Background: on a 25 t flatbed cart the deck overhangs the side girder above each wheel bearing. This part props the overhang and stiffens the bearing's seat. x is from the cart's centre line, z from the floor.

Requirements:
- Girder web: outer face at x 630, with a weld along its top corner and another along its foot, where it stands on the seat plate.
- Seat plate: top at z 355, reaching out to x 668. Below it a pad 70 wide, centred on x 620, pushes up with as much as 92 kN.
- Top flange: underside at z 680, out to x 750.
- Skirt plate: x 800 to 815, lower edge at z 595. It needs support.
- Deck load: 0.123 N/mm² out to x 825, with one rib about every 280 mm.
- People can touch the outer edges.
- 480 a year.

The deck's overhang is the small load: 0.123 × 195 × 280 is 6.7 kN, and a plate 295 deep at the web hardly notices it. The seat decides the thickness. Of the pad's 70 mm, 25 lie outside the web, so up to 33 kN tries to bend the seat's edge upward. If one rib took all of it over the 23 mm where it stands on the seat, 12 mm plate would see 120 MPa, a third of what S355 yields at. I take 12 mm S355, laser-cut.

The outer edge runs straight from the seat's edge to the skirt's foot, which leaves out material that would carry nothing. At z 595 it ends in a 13 mm ledge, and the skirt stands on that. The top inner corner is cut off by 15 to pass the girder's weld. The lower inner corner has the same cut, as the weld between web and seat would hold a square one off both. A square corner would stand on 38 mm of the seat and see only 72 MPa, but it wouldn't fit.

All round both faces, the edges are broken by 0.5 for the sake of hands. That alone would leave the point under the skirt's outer face as a sharp 58° edge across the plate's thickness. So the point is cut with a radius of 1, which takes 2 mm of the 15 under the skirt.

CAD program (FreeCAD, mm):

```python
"""Rib. x is from the cart's centre line and y is the height from the floor (the brief's z); the thickness lies along z, about z = 0."""

import FreeCAD as App
import Part
from FreeCAD import Vector

RIB_T, PLATE, HEAVY = 12, 15, 20
EDGE_BREAK = 0.5  # ground off the cut edges that a hand meets
TIP_R = 1  # on the point under the skirt's outer face, which a hand meets too
DECK_W = 1650
DECK_Z = 720
UNDER = DECK_Z - HEAVY
OVERHANG = 10
SKIRT_X, SKIRT_Z = DECK_W / 2 - OVERHANG, 595
SKIRT_IN = SKIRT_X - PLATE
WEB_X = 620
WEB_OUT = WEB_X + HEAVY / 2
WEB_TOP = UNDER - HEAVY
SNIPE = 15  # clears the welds at the girder web's top corner and foot
SEAT_W = 96
SEAT_Z = 340
SEAT_OUT = WEB_X + SEAT_W / 2
SEAT_TOP = SEAT_Z + PLATE


def break_edges(plate):
    """Chamfers the cut edges round the top and the bottom face."""
    edges = [e for e in plate.Edges if abs(abs(e.CenterOfMass.z) - RIB_T / 2) < 0.001]
    return plate.makeChamfer(EDGE_BREAK, edges)


points = [
    (WEB_OUT + SNIPE, SEAT_TOP),
    (SEAT_OUT, SEAT_TOP),
    (SKIRT_X, SKIRT_Z),
    (SKIRT_IN, SKIRT_Z),
    (SKIRT_IN, WEB_TOP),
    (WEB_OUT + SNIPE, WEB_TOP),
    (WEB_OUT, WEB_TOP - SNIPE),
    (WEB_OUT, SEAT_TOP + SNIPE),
]
outline = Part.makePolygon([Vector(x, y, -RIB_T / 2) for x, y in points + points[:1]])
rib = Part.Face(outline).extrude(Vector(0, 0, RIB_T))

tip = [e for e in rib.Edges if e.CenterOfMass.distanceToPoint(Vector(SKIRT_X, SKIRT_Z, 0)) < 0.01]
rib = rib.makeFillet(TIP_R, tip)
rib = break_edges(rib)

result = rib
Part.show(result)
```
